- When a wearer leans on a wall, the plastic floor of a hip housing is pushed toward the turning metal lever behind it. This piece must keep the two apart and let the lever turn.
- Datum: the lever's face toward the body, on the hip axis.
- Lever: a 6 mm bore on the axis, 5.5 mm deep. Six countersinks, 6.8 mm across, sit round it on an 11 mm radius.
- Floor: flat, 1.2 mm from the lever's face when unloaded.
- Load: up to 200 N along the axis.
- Motion: swings through 160°, up to a few hundred degrees a second, unlubricated.
- Two per product, 600 a year.

A bearing button on the axis has the slowest rubbing and the least drag. I turn it from acetal, which runs dry against a moulded floor and doesn't mark it.

The head is 12 mm across, so the pressure is 200 / 113 = 1.8 MPa. Its rim stays 1.6 mm inside the countersinks, and the lever's screws remain free. The head is 1 mm thick. That leaves 0.2 mm to the floor, so the button touches only when someone leans, and a free swing has no drag from it.

The stem is 6.08 mm across for the 6 mm bore. This press holds it without glue, and the load only pushes the head harder onto the lever. The stem is 4 mm long, shorter than the bore, so the head always seats first. Its last 0.5 mm tapers to 5.4 mm to start the press.

CAD program (CadQuery, mm):

```python
"""Thrust plug. z runs along the hip axis, away from the body: the floor of the housing's inner shell faces the plug at z = WALL, and the lever's face, the brief's datum, lies at z = LEVER_Z."""

import cadquery as cq

WALL = 1.8
LEVER_Z = 3
PLUG_D, PLUG_STEM, PLUG_STEM_L, PLUG_GAP = 12, 6, 4, 0.2  # thrust plug on the hip axis, on which the inner shell leans

# (radius, z) corners of the half section
THRUST_PLUG = [
    (0, WALL + PLUG_GAP), (PLUG_D / 2, WALL + PLUG_GAP), (PLUG_D / 2, LEVER_Z), (PLUG_STEM / 2 + 0.04, LEVER_Z),
    (PLUG_STEM / 2 + 0.04, LEVER_Z + PLUG_STEM_L - 0.5), (PLUG_STEM / 2 - 0.3, LEVER_Z + PLUG_STEM_L), (0, LEVER_Z + PLUG_STEM_L),
]

result = cq.Workplane("XZ").polyline(THRUST_PLUG).close().revolve(360, (0, 0), (0, 1))
```
